After power-up, a carousel has to find its first station. This part turns with the spindle and darkens an optical switch there.

- Datum: the spindle's axis, with its key groove at 0° and angles counter-clockwise as seen from above.
- The spindle is 35 mm in diameter. The groove is 6 mm wide and its floor lies 14.9 mm from the axis.
- The part is clamped between a ring of 43 mm above it and a washer of 44 mm outside diameter below it, by a locknut under the washer.
- At the first station the switch's beam is at 280.7°, 48.3 mm from the axis. Its slot is 3 mm high. The head of its fixing screw, which the part must also pass, begins 51.3 mm out.
- The beam should be dark over 5° to 15° of turn.
- No load beyond the clamping; up to 60°/s.
- 250 a year, and it must need no setting.

"No setting" means the angle must come from the key groove, so the flag has a tongue in its bore. At 5.9 mm wide it has 0.05 mm each side in the groove. With the bore's own clearance that is still under 1° of play either way, far finer than a mark that may be 15° wide.

The bore is 35.2 mm, to slide over the spindle. A disc of 52 mm diameter covers the whole clamping ring. From it one arm, 8 mm wide, runs out to 50.3 mm. That passes the beam by about 2 mm and stays 0.9 mm short of the screw's head. At 48.3 mm radius, 8 mm darkens the switch for about 9.5°.

It is laser-cut flat from 1 mm stainless 304, which blocks the light, stays straight under the nut and leaves 1 mm above and below in the slot. There are no folds, so the cut fixes the angle, but only with the right face up. The flag also slides on upside down: its arm then stands at 79.3°, and the switch goes dark about 159° away from the first station. So the word NUT, 4 mm high, stands on the arm's lower face, the one toward the locknut; the laser etches it 0.1 mm deep before it cuts the outline, with that face up. The flag goes on from the spindle's lower end, often with the spindle turned over, so "up" could mislead there, while this word stays in sight beside the nut.

The model, in FreeCAD:

```python
"""Home flag."""

import math
import FreeCAD as App
import Part
from FreeCAD import Vector

UPRIGHT_Y = 84
LIFT_RAIL = dict(width=15, height=10, waist=12.6, top=16, gap=4, block_w=32, block_l=58.8, steel_l=43.4, holes=25, thread=4)
CHEEK_T = 12
SENSOR_TAB = 9
FLAG_T = 1
MAIN_BEARING = (35, 62, 14)
KEYWAY_FLOOR = 14.9
TONGUE_W = 5.9
DISC_R = 50.5
MARK_R, MARK_SIZE, MARK_DEPTH = 37, 5.6, 0.1  # capitals 4 high, between the locknut and the beam
UP = Vector(0, 0, 1)
CHEEK_Y = UPRIGHT_Y - LIFT_RAIL["top"]
CHEEK_FACE = CHEEK_Y - CHEEK_T
SEAT_R = MAIN_BEARING[0] / 2
SENSOR_ANGLE = math.degrees(math.atan2(CHEEK_FACE - 8.5, -SENSOR_TAB))


def keyed_bore():
    """Fits the spindle, with a tongue in its keyway."""
    bore = Part.makeCylinder(SEAT_R + 0.1, FLAG_T)
    tongue = Part.makeBox(SEAT_R, TONGUE_W, FLAG_T, Vector(KEYWAY_FLOOR + 0.2, -TONGUE_W / 2, 0))
    return bore.cut(tongue)


def home_flag():
    disc = Part.makeCylinder(26, FLAG_T)
    arm = Part.makeBox(DISC_R - 0.2, 8, FLAG_T, Vector(0, -4, 0))
    arm.rotate(Vector(0, 0, 0), UP, SENSOR_ANGLE + 180)
    return disc.fuse(arm).removeSplitter().cut(keyed_bore())


def nut_mark():
    """The letters NUT in DejaVu Sans, centred on the origin, sunk below z = 0."""
    unit = MARK_SIZE / 2048  # font units per em
    n_width, u_width, t_width = 1532, 1499, 1215  # the T is closed up by 36 at the end of the line
    left = -(n_width + u_width + t_width) / 2
    baseline = (1901 + 483) / 2 - 1901  # centred between ascender and descender

    def points(start, coords):
        return [Vector((left + start + x) * unit, (baseline + y) * unit, 0) for x, y in coords]

    def bend(poles):
        curve = Part.BSplineCurve()
        curve.buildFromPolesMultsKnots(poles, [3, 1, 1, 1, 3], [0, 1, 2, 3, 4], False, 2)
        return curve.toShape()

    n = points(0, [(201, 0), (201, 1493), (473, 1493), (1135, 244), (1135, 1493),
                   (1331, 1493), (1331, 0), (1059, 0), (397, 1249), (397, 0)])
    t = points(n_width + u_width, [(-6, 1493), (1257, 1493), (1257, 1323), (727, 1323),
                                   (727, 0), (524, 0), (524, 1323), (-6, 1323)])
    inner = points(n_width, [(381, 586), (381, 346), (555, 135), (944, 135), (1118, 346), (1118, 586)])
    outer = points(n_width, [(1321, 561), (1321, 269), (1032, -29), (467, -29), (178, 269), (178, 561)])
    tips = points(n_width, [(178, 1493), (381, 1493), (1118, 1493), (1321, 1493)])
    u = Part.Wire([
        Part.makeLine(outer[-1], tips[0]),
        Part.makeLine(tips[0], tips[1]),
        Part.makeLine(tips[1], inner[0]),
        bend(inner),
        Part.makeLine(inner[-1], tips[2]),
        Part.makeLine(tips[2], tips[3]),
        Part.makeLine(tips[3], outer[0]),
        bend(outer),
    ])
    wires = [Part.makePolygon(n + n[:1]), u, Part.makePolygon(t + t[:1])]
    return [Part.Face(wire).extrude(Vector(0, 0, -MARK_DEPTH)) for wire in wires]


sheet = home_flag()

# etched on the lower face, to be read from below
along_arm = App.Placement(Vector(0, 0, 0), App.Rotation(UP, SENSOR_ANGLE + 180))
face_down = App.Placement(Vector(MARK_R, 0, 0), App.Rotation(Vector(1, 0, 0), 180))
for letter in nut_mark():
    sheet = sheet.cut(letter.transformed((along_arm * face_down).toMatrix()))

result = sheet
Part.show(result)
```
